- Joins a slide rail to a rack post. One design should serve front and rear, left and right: 200,000 a year.
- Rail: 46.2 mm high, widest 7.5 mm in front of its flat back. M4 screws come through its back on the centre line, 40 and 138.5 mm from the front end, or 42.5 and 121.5 mm from the rear end.
- The post face lies 1 to 15 mm beyond the front end, or 0 to 32 mm beyond the rear end. The fitter sets this on site.
- Post: three 9.5 mm square holes, 15.875 mm apart, the middle one level with the rail's centre line. The hole column runs 7.35 mm behind the rail's back. Screws enter from the far side of the post, with no room to hold a nut.
- Load: up to 229 N along the rail's height, and it must not depend on friction at the rail screws.
- Indoor cabinets with occasional condensation.

To carry the weight without friction, the bracket is a channel that wraps the rail: 46.5 mm inside, with legs that reach 8.75 mm forward, past the rail's widest point. The screws then only hold the depth setting. They run in two slots, 55 × 5 mm, whose middles are 62 mm apart, and these take both screw spacings over the whole adjustment.

At 200,000 a year it comes from a progressive die, in 1.25 mm galvanised DX51D. It is symmetric about its centre line, so the same blank fits every corner.

A 32 mm neck leads to the flange. With 229 N acting 18.2 mm away it sees about 20 N/mm². The outer threads sit 15.875 mm from the centre, at the edge of that neck, so the flange flares to 39 mm.

The sheet alone is too thin for an M4 thread. Drawn collars make it 2.55 mm. They sit 1.9 mm off the post's hole centres, which the square holes allow.

The model, in FreeCAD:

```python
"""Bracket. x = 0 is the end of the channel that carries the neck."""

from math import radians, sqrt, tan

import FreeCAD as App
import Part
from FreeCAD import Vector

BRACKET_L, BRACKET_H, BRACKET_D, BRACKET_T, BRACKET_R = 158, 49, 10, 1.25, 1.25
ADJUST_L, ADJUST_W, ADJUST_PITCH = 55, 5, 62
NECK_L, NECK_W = 18.2, 32
FLANGE_H, FLANGE_D, FLANGE_R = 39, 16, 1.5
FLARE, FLARE_R = 32, 5  # the flange widens from the neck; it does so before the outer collars
RACK_PITCH, RACK_HOLE_Z = 15.875, 8  # the three holes of one unit of an EIA-310 19-inch rack
RACK_THREAD, COLLAR_H = 4, 1.3  # drawn collars


def edges_along_x(shape, z):
    """The straight edges parallel to X at a height."""
    return [
        e
        for e in shape.Edges
        if abs(e.tangentAt(e.FirstParameter).x) > 0.999 and abs(e.CenterOfMass.z - z) < 1e-4
    ]


def channel():
    """A symmetric section, bent up along both sides."""
    corner = BRACKET_R + BRACKET_T
    inside_w = BRACKET_H - 2 * BRACKET_T
    inside = Part.makeBox(BRACKET_L, inside_w, BRACKET_D - BRACKET_T, Vector(-BRACKET_L, -inside_w / 2, 0))
    inside = inside.makeFillet(BRACKET_R, edges_along_x(inside, 0))
    outside = Part.makeBox(BRACKET_L, BRACKET_H, BRACKET_D, Vector(-BRACKET_L, -BRACKET_H / 2, -BRACKET_T))
    outside = outside.makeFillet(corner, edges_along_x(outside, -BRACKET_T))
    return outside.cut(inside)


def neck():
    """The neck, with its end bent down to a height over all."""
    corner = BRACKET_R + BRACKET_T
    root = NECK_L - corner
    y = -NECK_W / 2

    def bend(r):
        return Part.Arc(
            Vector(root, y, r - corner),
            Vector(root + r * sqrt(0.5), y, r * sqrt(0.5) - corner),
            Vector(root + r, y, -corner),
        ).toShape()

    end = Part.makePolygon([
        Vector(NECK_L, y, -corner),
        Vector(NECK_L, y, -FLANGE_D),
        Vector(NECK_L - BRACKET_T, y, -FLANGE_D),
        Vector(NECK_L - BRACKET_T, y, -corner),
    ])
    flat = Part.makePolygon([
        Vector(root, y, -BRACKET_T),
        Vector(0, y, -BRACKET_T),
        Vector(0, y, 0),
        Vector(root, y, 0),
    ])
    profile = Part.Wire([bend(corner)] + end.Edges + [bend(BRACKET_R)] + flat.Edges)
    return Part.Face(profile).extrude(Vector(0, NECK_W, 0))


def flange():
    """The flange, from the end of its bend."""
    top = -BRACKET_T - BRACKET_R
    flare = (FLANGE_H - NECK_W) / 2 / tan(radians(FLARE))
    half = [(NECK_W / 2, top), (FLANGE_H / 2, top - flare), (FLANGE_H / 2, -FLANGE_D)]
    outline = half + [(-y, z) for y, z in reversed(half)]
    profile = Part.makePolygon([Vector(NECK_L, y, z) for y, z in outline + outline[:1]])
    plate = Part.Face(profile).extrude(Vector(-BRACKET_T, 0, 0))
    plate = plate.makeFillet(FLARE_R, edges_along_x(plate, top - flare))
    return plate.makeFillet(FLANGE_R, edges_along_x(plate, -FLANGE_D))


def rack_cylinders(d):
    """One cylinder at each rack hole, from the flange's face to the end of the collars."""
    return [
        Part.makeCylinder(
            d / 2,
            BRACKET_T + COLLAR_H,
            Vector(NECK_L, y, -BRACKET_T - RACK_HOLE_Z),
            Vector(-1, 0, 0),
        )
        for y in (-RACK_PITCH, 0, RACK_PITCH)
    ]


def slot(x):
    """One slot through the channel's floor, centred on x."""
    r = ADJUST_W / 2
    left = x - ADJUST_L / 2 + r
    right = x + ADJUST_L / 2 - r
    profile = Part.Wire([
        Part.LineSegment(Vector(left, -r, 0), Vector(right, -r, 0)).toShape(),
        Part.Arc(Vector(right, -r, 0), Vector(right + r, 0, 0), Vector(right, r, 0)).toShape(),
        Part.LineSegment(Vector(right, r, 0), Vector(left, r, 0)).toShape(),
        Part.Arc(Vector(left, r, 0), Vector(left - r, 0, 0), Vector(left, -r, 0)).toShape(),
    ])
    return Part.Face(profile).extrude(Vector(0, 0, -BRACKET_T))


slots = [slot(-BRACKET_L / 2 + side * ADJUST_PITCH / 2) for side in (-1, 1)]

result = channel().multiFuse([neck(), flange()] + rack_cylinders(RACK_THREAD + BRACKET_T))
for tool in slots + rack_cylinders(RACK_THREAD):
    result = result.cut(tool)
result = result.removeSplitter()
Part.show(result)
```
